A sprung quarter-turn latch needs a guide in the foot of a server's riser cage. Heights in mm from the foot's underside, which lands on the server's plate, so nothing may stick out below it.

- Foot: steel 1.0 thick, hole 5.6.
- Stud: 2.7 thick, with a cross pin 1 thick and 4 long. It slides 3.8 down and turns 90 degrees.
- Upper stop: the pin's top at 2.6. Lower stop: the underside of the stud's 6.3 head at 6.3.
- Parking: with the stud turned 90 degrees, the pin must rest with its top at 0.25 and not turn back by itself.
- Spring: inside 6.2, outside 7.2, pushing down with 2.9 to 4.6 N; it stands on this part.
- If someone pulls the cage while it is locked, the stud's head presses down on the guide with 30 N.

We build 50,000 cages a year, one guide in each.

Cold heading suits a small round part in these numbers. Soft C10C steel flows into the flange and keyway, and is then tumbled and plated.

The shank is 5.7 in the 5.6 hole, knurled and pressed in, and ends flush with the foot's underside. Above the foot a flange 7.6 wide and 0.5 thick carries the spring. It also passes the 30 N pull straight into the foot, so the press fit does not have to hold it.

The barrel is 5.9 wide, 0.15 clear of the spring all round, and its top at 6.3 is the lower stop. The 3.0 bore gives the stud 0.15 of play on each side.

A keyway of 1.2 x 4.3 runs up from below, and its roof at 2.6 stops the pin. Across it, a groove 0.9 wide and 0.25 deep in the underside is the parking detent. At the keyway's corners the shank keeps 0.6 of wall.

CAD program (OpenSCAD, mm):

```openscad
// Sleeve. Origin on the foot; the knurled shank is pressed into it, and the spring stands on the flange.
//
// The cross pin rises into the keyway. Turned a quarter below it, the pin rests in the detent and parks the stud partly down.

$fn = 96;
eps = 0.01;

SHEET = 1.0;
SLEEVE_D = 5.9;
SLEEVE_H = 5.3;
FLANGE_D = 7.6;
FLANGE_H = 0.5;
SLEEVE_SHANK = 5.7;
SLEEVE_BORE = 3;
SLEEVE_FILLET = 0.3;
KEYWAY_L = 4.3;
KEYWAY_W = 1.2;
KEYWAY_DEPTH = 2.6;
DETENT_W = 0.9;
DETENT_DEPTH = 0.25;

module flange() {
    square([FLANGE_D / 2, FLANGE_H]);
}

module shank() {
    translate([0, -SHEET]) square([SLEEVE_SHANK / 2, SHEET]);
}

module barrel() {
    hull() {
        square([SLEEVE_D / 2, SLEEVE_H - SLEEVE_FILLET]);
        square([SLEEVE_D / 2 - SLEEVE_FILLET, SLEEVE_H]);
        translate([SLEEVE_D / 2 - SLEEVE_FILLET, SLEEVE_H - SLEEVE_FILLET])
            circle(r = SLEEVE_FILLET);
    }
}

// Slot cut upwards from the underside of the shank
module foot_slot(x, y, depth) {
    translate([-x / 2, -y / 2, -SHEET - eps])
        cube([x, y, depth + eps]);
}

module keyway() {
    foot_slot(KEYWAY_W, KEYWAY_L, KEYWAY_DEPTH);
}

module detent() {
    foot_slot(FLANGE_D, DETENT_W, DETENT_DEPTH);
}

module sleeve() {
    difference() {
        rotate_extrude() {
            barrel();
            flange();
            shank();
        }
        translate([0, 0, -SHEET - eps])
            cylinder(d = SLEEVE_BORE, h = SHEET + SLEEVE_H + 2 * eps);
        keyway();
        detent();
    }
}

sleeve();
```
